- 600 a year, for an outdoor drone.
- Joins a satellite antenna to the top of its mast.
- Below: a carbon tube, 12 mm outside and 10 mm inside, bonded in. The tube's end lies 16 mm above this part's lower edge.
- Above: the antenna, Ø32 mm at its base, with an M18 × 1.5 stud 6 mm long. Its base stands 34 mm above the same edge.
- The antenna's lead, 2.8 mm thick, goes from the stud down into the tube.
- A 50 N knock at the antenna's top, 56 mm above its base, must not break the joint.

The part steps from a 12 mm tube to a 32 mm antenna, so it is a cone, turned from 6061-T6 and anodised. A socket 12.2 mm wide and 16 mm deep takes the tube, with 0.1 mm of adhesive all round. Its shoulder sets the height and leaves a 9 mm hole for the lead.

The knock gives 50 N × 90 mm = 4.5 N m at the lower edge. A wall of 2.4 mm surrounds the tube there, and the bond is longer than the tube is wide.

The top is 36 mm across, so the antenna's base rests on metal all round. The M18 thread is 9 mm deep for a 6 mm stud, which lets the base seat before the stud bottoms. A relief under it gives the lead room to bend.

The cone is solid outside these bores and weighs about 44 g, more than I'd like at the top of a mast.

CAD program (CadQuery, mm):

```python
"""Antenna seat."""

import cadquery as cq

BOND = 0.1  # gap for adhesive all round the tube
MAST_D, MAST_TOP = 12, 160
SEAT_Z, SEAT_D, SEAT_H = 144, 36, 34


def turn(profile):
    """Revolves a profile of (radius, z) about z."""
    return cq.Workplane("XZ").polyline(profile).close().revolve(360, (0, 0, 0), (0, 1, 0))


seat, deep = (MAST_D + 2 * BOND) / 2, MAST_TOP - SEAT_Z
cone = turn([
    (seat, 0),
    (8.5, 0),
    (8.5, 8),
    (SEAT_D / 2, 23),
    (SEAT_D / 2, SEAT_H - 1),
    (SEAT_D / 2 - 1, SEAT_H),
    (9, SEAT_H),
    (9, SEAT_H - 9),
    (8.25, SEAT_H - 9),
    (8.25, SEAT_H - 13),
    (4.5, SEAT_H - 13),
    (4.5, deep),
    (seat, deep),
])

result = cone
```
